Each corner of a quadcopter shows a position light near the ground. This piece covers the light and lets it out.

- In front it sits on a flat plastic seat with round ends, 15 x 8.6 mm. At the rear the seat is 8 mm wide and backs only its lower half, to 7.2 mm below the middle. Behind the upper half, the arm's round wall stands 0.2 to 0.8 mm back. It may stand up to 3 mm proud.
- Under it lies an LED module with round ends, 11.2 x 4.7 mm and 0.4 mm thick. Its chip, 2.8 mm square, reaches 1.0 mm above the seat. The lead leaves through the seat.
- The module gives off 0.2 W.
- When the light is off, the module should not catch the eye.
- Grass, grit and knocks at landing; sun.
- Four in each aircraft, 16,000 a year.

Grit and knocks rule out brittle clear plastics, so the lens is moulded in polycarbonate, smoked to hide the module while its light still comes through. It must be a UV-stabilised grade, since the sun turns plain polycarbonate yellow and brittle.

The outline is a slot of 13.5 x 7 mm, about 0.5 mm or more inside the seats' edges, except at the rear, where its upper half stands above the seat. A recess 1.2 mm deep and 11.5 x 5 mm wide takes the LED module with 0.15 mm on each side. That leaves a rim 1 mm wide, which is the adhesive's face, and a roof 1 mm thick. At the rear only the lower half of the rim is glued, about 16 mm². Behind the upper half the recess is open, so grit gets in to the module, and a knock there pries at the glue. A bead of neutral-cure silicone must fill the gap to the arm's wall; it is cut if the seat ever comes off the arm.

The recess's depth comes from the chip, which reaches 1.0 mm. A recess of just 1 mm leaves no gap over it: a slightly tall module then holds the lens off its seat, and a knock on the roof lands on the chip. At 1.2 mm the roof clears the chip by 0.2 mm. The lens is therefore 2.2 mm thick, which keeps the roof at 1 mm and stays within the 3 mm allowed.

Above 1.1 mm the edge slopes in by about 1 mm, so that grass slides off. All faces open up or down, with 2° of draft in the recess, and the mould is two plain halves.

The part in CadQuery (millimetres):

```python
"""Lamp lens."""

import math
import cadquery as cq

LENS_W, LENS_H, LENS_T = 7, 13.5, 2.2


def tan(degrees):
    return math.tan(math.radians(degrees))


def slot(w, h, z0, z1, draft=0.0):
    less = 2 * abs(z1 - z0) * tan(draft)
    return (
        cq.Workplane("XY", origin=(0, 0, z0))
        .slot2D(w, h)
        .workplane(offset=z1 - z0)
        .slot2D(w - less, h - less)
        .loft(ruled=True)
    )


result = (
    cq.Workplane("XY")
    .slot2D(LENS_H, LENS_W)
    .workplane(offset=1.1)
    .slot2D(LENS_H - 0.1, LENS_W - 0.1)
    .workplane(offset=LENS_T - 1.1)
    .slot2D(LENS_H - 2, LENS_W - 2)
    .loft(ruled=True)
    .cut(slot(LENS_H - 2, LENS_W - 2, 0, 1.2, 2))  # clears the LED's chip by 0.2
)
```
